Crews want to repeat a fold angle. This part turns with the brake's leaf and is read against the end of the fixed anvil. Datum: the bending edge, leaf at 0°, x forward, z up, mm.

- It is screwed to the leaf's end face, which has 2.3 mm holes at (12.8, −12.2) and (6.6, −16.5) for 2.9 mm tapping screws.
- It must close the end of a groove 3.4 wide at (18, −7.3).
- A hinge pin's head, 4.8 across and 1.1 high, stands at (0, −9).
- All fixed parts end 1 mm short of the leaf's end face.
- It carries a glued scale, 20 wide and 1 thick, marked every 5° from 35° to 115° as seen from the bending edge. Marks must be at least 6 apart.
- It will be knocked in transport.
- 1,500 a year.

A curved band, a brace and a screwed foot in one piece suit a moulding. Glass-filled nylon, PA6-GF30, is stiff and tough, but the foot has to be thick to stand knocks, as shown below.

The band is 4 mm thick and 24 mm wide, a little wider than the scale. Its outer face has a 69 mm radius, struck from (7, 35), above the bending edge. Where it is marked it therefore lies 90 to 105 mm from that edge, and 5° takes about 9 mm.

A straight 4 mm spoke runs from the foot to the band's rear end. The 8 mm foot has two 3.2 mm holes, reaches over the groove and stays clear of the pin's head. Band and spoke project outward from the leaf's end, so they pass the fixed parts. They have 0.6° of draft and come out of a simple two-part mould.

Transport sets the foot's thickness. A knock along the brake at the band's rear end acts 106 mm from the leaf's upper edge and twists the foot beside the spoke, where it is 12 × 8 mm. That section's torsion modulus is about 177 mm³, and damp PA6-GF30 bears some 60 MPa in shear, so it bears 177 × 60 / 106 = 100 N. A 3 mm foot has only 30 mm³ and would break at 17 N. The screws are 16 mm long, to reach 8 mm into the leaf's 9 mm deep holes. The mould is gated at the foot, its thickest place, to keep voids out of it. Knock the first mouldings on the end, to see whether that is enough.

The model, in FreeCAD:

```python
"""Gauge."""

from math import acos, atan2, cos, degrees, radians, sin, tan

import FreeCAD as App
import Part
from FreeCAD import Vector

LEAF_FLOOR = 13.1
GAUGE_AT, GAUGE_R, GAUGE_T, GAUGE_W = Vector(7, 0, 35), 69, 4, 24
GAUGE_ARC, GAUGE_FOOT = (-21, 145), 8  # a thick foot, against knocks


def polar(r, angle, centre=Vector(0, 0, 0)):
    return centre + Vector(r * cos(radians(angle)), 0, r * sin(radians(angle)))


def on_leaf(along, deep=0):
    """A point so far up the leaf's face that slopes at 35 degrees, and so deep under it."""
    return polar(along, 35, polar(LEAF_FLOOR + deep, -55))


GAUGE_SCREWS = [on_leaf(3.5, 4.2), on_leaf(-4, 4.2)]

# The straight strip rises from the foot, bends, and leans over to the far end of the arc
half = GAUGE_T / 2
corner = Vector(19.5, 0, -2)
tip_r, tip_angle = GAUGE_R + 3, GAUGE_ARC[1] - 1
tip = polar(tip_r, tip_angle, GAUGE_AT)
lean = degrees(atan2(corner.x - tip.x, tip.z - corner.z))
bend_r = 1.5 * GAUGE_T
bend_at = Vector(corner.x - bend_r, 0, corner.z - bend_r * tan(radians(lean / 2)))


def crossing(r):
    """The angle at which a circle about GAUGE_AT meets the strip's upper side."""
    reach = tip_r * cos(radians(tip_angle - lean)) + half
    return lean + degrees(acos(reach / r))


def line(start, end):
    return Part.LineSegment(start, end).toShape()


def arc(r, start, end, centre):
    """An arc about centre, from one angle to another."""
    return Part.Arc(
        polar(r, start, centre), polar(r, (start + end) / 2, centre), polar(r, end, centre)
    ).toShape()


inside = GAUGE_R - GAUGE_T
inner_end, outer_end = crossing(inside), crossing(GAUGE_R)

foot_left = Vector(corner.x - half, 0, -9)
foot_right = Vector(corner.x + half, 0, -9)

sickle = Part.Wire([
    line(foot_left, foot_right),
    line(foot_right, polar(bend_r + half, 0, bend_at)),
    arc(bend_r + half, 0, lean, bend_at),
    line(polar(bend_r + half, lean, bend_at), polar(inside, inner_end, GAUGE_AT)),
    arc(inside, inner_end, GAUGE_ARC[0], GAUGE_AT),
    line(polar(inside, GAUGE_ARC[0], GAUGE_AT), polar(GAUGE_R, GAUGE_ARC[0], GAUGE_AT)),
    arc(GAUGE_R, GAUGE_ARC[0], outer_end, GAUGE_AT),
    line(polar(GAUGE_R, outer_end, GAUGE_AT), polar(half, lean, tip)),
    line(polar(half, lean, tip), polar(-half, lean, tip)),
    line(polar(-half, lean, tip), polar(bend_r - half, lean, bend_at)),
    arc(bend_r - half, lean, 0, bend_at),
    line(polar(bend_r - half, 0, bend_at), foot_left),
])

# Draft of 0.6 degrees over the width
far_side = sickle.makeOffset2D(-GAUGE_W * tan(radians(0.6)), join=2).Wires[0]
far_side = far_side.translated(Vector(0, -GAUGE_W, 0))
gauge = Part.makeLoft([sickle, far_side], True, True)

outline = [(12, -3), (21, 0), (21, -12), (7, -23), (1, -17), (12, -3)]
foot = Part.Face(Part.makePolygon([Vector(x, 0, z) for x, z in outline]))
foot = foot.extrude(Vector(0, -GAUGE_FOOT, 0))
foot = foot.makeFillet(
    3, [e for e in foot.Edges if e.BoundBox.YLength > 1 and e.CenterOfMass.z < -10]
)
screws = [Part.makeCylinder(3.2 / 2, GAUGE_FOOT, at, Vector(0, -1, 0)) for at in GAUGE_SCREWS]

result = gauge.fuse(foot).cut(screws).removeSplitter()
Part.show(result)
```
